At the back of a serving robot's drum, two brass charging contacts meet a dock at 29 V and 15 A, and need a holder that insulates and frames them. Each contact is 53 mm wide, 25 mm high and 13 mm thick, with M4 threads in its flat back at the middle, for a ring terminal, and 14 mm to each side; the backs lie 253 mm from the drum's axis, 7.4° left and right of the rear, and the brass stands 3.5 mm proud of the drum. The drum is 262.5 mm in outside radius and 5 mm thick, with a window 35 mm high and about 28° wide. The robot can push against the dock with 130 N; 120 a year.

Two tilted pockets in a curved frame would need a costly mould, so the block is sintered from white PA12, which insulates and needs no supports.

- A rim laps over the drum's face, 40 mm high and 30° wide. The dock's push presses it against the drum: 130 N on about 970 mm² is 0.13 MPa, so the bond does not carry it.
- The rim stands 3 mm proud, 0.5 mm less than the brass, so the dock touches metal first. Its outer edge is rounded to 2 mm.
- Each pocket is 1 mm larger than its contact. More than 11 mm of nylon stays between the two.
- A 4 mm floor behind each contact takes the two outer screws; an M4 × 10 then reaches 6 mm into the brass.
- A notch in the floor lets the ring terminal lie straight on the brass, so no current path depends on clamped plastic.

The part in CadQuery (millimetres):

```python
"""Contact block. Frames and insulates the two charging contacts."""

import math
import cadquery as cq


def sin(degrees):
    return math.sin(math.radians(degrees))


def cos(degrees):
    return math.cos(math.radians(degrees))


DRUM_R = 262.5
RIM_Z = 358
GLUE = 0.1
CONTACT_Z, CONTACT_AZIMUTH, CONTACT_W, CONTACT_H, CONTACT_T, CONTACT_PROUD = 160, 7.4, 53, 25, 13, 3.5
CONTACT_SCREW = 14
CONTACT_FLOOR = 4
CONTACT_FRAME, CONTACT_WINDOW = (30, 40), (28, 34)  # degrees wide, high
CLEAR = {3: 3.4, 4: 4.5, 5: 5.5, 6: 6.6}
CONTACT_R = DRUM_R + CONTACT_PROUD - CONTACT_T
SIDES = (-1, 1)  # left, right


def on_drum(azimuth, z, radius=DRUM_R):
    """The plane that touches the drum there: z outward, y up."""
    return cq.Plane(
        origin=(-radius * cos(azimuth), -radius * sin(azimuth), z),
        xDir=(sin(azimuth), -cos(azimuth), 0),
        normal=(-cos(azimuth), -sin(azimuth), 0),
    )


def sector(azimuth, arc, z, height, inner, outer):
    """A piece of a ring round the drum's axis."""
    return (
        cq.Workplane("XZ")
        .moveTo((inner + outer) / 2, z)
        .rect(outer - inner, height)
        .revolve(arc, (0, 0), (0, 1))
        .rotate((0, 0, 0), (0, 0, 1), 180 + azimuth - arc / 2)
    )


CONTACTS = [on_drum(side * CONTACT_AZIMUTH, CONTACT_Z, CONTACT_R) for side in SIDES]

block = (
    sector(0, CONTACT_FRAME[0], CONTACT_Z, CONTACT_FRAME[1], DRUM_R + GLUE, DRUM_R + CONTACT_PROUD - 0.5)
    .faces("<X")
    .edges()
    .fillet(2)
)
block = block.union(sector(0, CONTACT_WINDOW[0], CONTACT_Z, CONTACT_WINDOW[1], CONTACT_R - 10, DRUM_R + 1))

# a flat behind each contact
corner = (CONTACT_R - CONTACT_FLOOR) / cos(CONTACT_AZIMUTH)
flats = [(-corner * cos(k * CONTACT_AZIMUTH), -corner * sin(k * CONTACT_AZIMUTH)) for k in (-2, 0, 2)]
block = block.cut(cq.Workplane("XY").polyline([(0, 0)] + flats).close().extrude(RIM_Z))

for contact in CONTACTS:
    pocket = cq.Workplane(contact).rect(CONTACT_W + 1, CONTACT_H + 1).extrude(2 * CONTACT_T)
    screws = (
        cq.Workplane(contact)
        .pushPoints([(side * CONTACT_SCREW, 0) for side in SIDES])
        .circle(CLEAR[4] / 2)
        .extrude(-2 * CONTACT_FLOOR)
    )
    # the terminal lies straight on the brass
    terminal = (
        cq.Workplane(contact)
        .center(0, CONTACT_H / 2 - 4)
        .rect(11, CONTACT_H + 4)
        .extrude(-CONTACT_T)
    )
    block = block.cut(pocket).cut(screws).cut(terminal)

result = block
```
